- Floor and left wall of the enclosure for a flying car prototype's switchgear.
- Datum: middle of the floor's underside; x left, y aft, z up.
- Stands on a 60 mm wide keel with M5 threads at x 0, y -84, -20 and 84. The same screws hold an insulating deck, 380 × 190, on the floor.
- A right wall, 220 wide, joins the floor's edge at x -210 for good.
- Removable covers close the top at z 435 and both ends. On this side they need M4 threads at x 198, y ±80, and at x 202, z 100 in two lugs welded inside the wall, with their faces at y ±112.
- Four units hang inside the left wall at x 210, each on two M4 at y ±30: z 125, 200, 285 and 370. The last two need knob holes of 20 and 30, and the top one an aerial hole of 10 at y 22, z 352.
- About 6 kg when full, at 4 g: 235 N.
- Indoors; one a year.

Nearly everything here is a hole pattern in two flat faces, so I cut one blank by laser and fold it. The sheet is 1 mm 5052-H32, which bends without cracking at an inside radius of 1.5 mm and can be welded to the right wall.

The right wall stays separate for a reason. At 435 mm the walls are taller than the floor is wide, and the first one would swing into the press tool while the second was folded.

At the top, a 24 mm lip turns inward. It stiffens the wall's free edge and carries two 5.4 mm holes for M4 clinch nuts, since 1 mm sheet is too thin to tap.

The covers' ends need threads lower down. Two lugs of 6061, 14 mm square and 16 long, are tapped M4 and welded inside the wall at z 100. They stand 2 mm past its edges, where the covers' ends meet them.

The floor has three 5.5 mm holes in line over the keel. The deck's screws pass through them into the keel. They clamp the thin floor under the deck, so the deck's load goes straight to the keel instead of bending the sheet.

On its own, the floor is too weak for the walls. Each wall with its units weighs about 0.9 kg, or 9 N, and would hang on 180 mm of floor beside the keel. With the covers off, the floor's edge would sag 9 × 180³ / (3 × 70,000 × 18.3) = 14 mm, and the wall would lean out by 435 × 9 × 180² / (2 × 70,000 × 18.3) = 50 mm at the top, so the covers would no longer fit.

Four more 5.5 mm holes, at x ±180, y -65 and 25, therefore take M5 × 10 screws from below into the 12 mm deck, which carries the walls. I ask the deck's designer for four M5 threads there. The screws go in before the box is set on the keel. Only 30 mm of floor is then left free, and the wall leans 435 × 9 × 30² / (2 × 70,000 × 18.3) = 1.4 mm, or about 2 mm with the deck's own bending, which a light push takes out as the covers go on. With them on, each side weighs about 1.5 kg, or 60 N at 4 g, and bends the floor to 6 × 60 × 30 / (220 × 1²) = 49 MPa, against a yield of 160.

CAD program (CadQuery, mm):

```python
"""Power box."""

import cadquery as cq

BEND_RADIUS = 1.5  # inside, in thicknesses of the sheet
POWER_BOX = (420, 220, 435)
BOX_SHEET = 1
BOX_LIP = 24
POWER_SCREWS, COVER_SCREWS = [(0, -20), (0, 84), (0, -84)], [(x, y) for x in (-198, 198) for y in (-80, 80)]
FLOOR_SCREWS = [(x, y) for x in (-180, 180) for y in (-65, 25)]  # from below into the deck, which carries the walls
LUG, LUG_L, LUG_Z, LUG_PROUD = 14, 16, 100, 2  # the lugs stand so far past the wall's edges
WALL_UNITS = {  # on the power box's side walls: side, y, height, diameter of the knob's hole
    "Service disconnect": (-1, 0, 200, 40), "Charge socket": (-1, 0, 285, 40), "Arming key": (-1, 0, 370, 20), "Precharge unit": (-1, 0, 125, 0),
    "Converter": (1, 0, 125, 0), "Backup battery": (1, 0, 200, 0), "Master switch": (1, 0, 285, 20), "Stop receiver": (1, 0, 370, 30)}
AERIAL_AT = (22, 18)
AERIAL = (8, 40)
CLEAR = {3: 3.4, 4: 4.5, 5: 5.5, 6: 6.6, 8: 8.5}
WALL_FEET = ((-30, 0), (30, 0))


def wall_holes(side):
    """The holes in a side wall: (y, z, diameter)."""
    holes = []
    for on, y, z, d in WALL_UNITS.values():
        if on == side:
            holes += [(y + u, z, CLEAR[4]) for u, _ in WALL_FEET]
            if d:
                holes.append((y, z, d))
    on, y, z, _ = WALL_UNITS["Stop receiver"]
    if on == side:
        holes.append((y + AERIAL_AT[0], z - side * AERIAL_AT[1], AERIAL[0] + 2))
    return holes


def power_box_sheet():
    """The floor and the left wall."""
    half, high, t = POWER_BOX[0] / 2, POWER_BOX[2], BOX_SHEET
    sheet = (
        cq.Workplane("XZ")
        .polyline([
            (-half, 0), (half, 0), (half, high), (half - BOX_LIP, high),
            (half - BOX_LIP, high - t), (half - t, high - t), (half - t, t), (-half, t),
        ])
        .close()
        .extrude(POWER_BOX[1] / 2, both=True)
    )
    # the bends, inside and outside
    sheet = sheet.edges("|Y and >>X[-2]").fillet(BEND_RADIUS * t)
    sheet = sheet.edges("|Y and >X").fillet((BEND_RADIUS + 1) * t)

    sheet = (
        sheet.copyWorkplane(cq.Workplane("XY", origin=(0, 0, t)))
        .pushPoints(POWER_SCREWS + FLOOR_SCREWS)
        .hole(CLEAR[5], t)
    )
    sheet = (
        sheet.copyWorkplane(cq.Workplane("XY", origin=(0, 0, high)))
        .pushPoints([(x, y) for x, y in COVER_SCREWS if x > 0])
        .hole(5.4, t)
    )
    for y, z, d in wall_holes(1):
        sheet = (
            sheet.copyWorkplane(cq.Workplane("YZ", origin=(half, 0, 0)))
            .pushPoints([(y, z)])
            .hole(d, t)
        )
    return sheet


def make_power_box():
    """The folded sheet, with two lugs for the covers' ends welded inside its wall."""
    part = power_box_sheet()
    lug = cq.Workplane("XY").box(LUG, LUG_L, LUG).faces("<Y").workplane().hole(4)  # M4 thread
    for y in (-1, 1):
        part = part.union(lug.translate((
            POWER_BOX[0] / 2 - BOX_SHEET - LUG / 2,
            y * (POWER_BOX[1] / 2 + LUG_PROUD - LUG_L / 2),
            LUG_Z,
        )))
    return part


result = make_power_box()
```
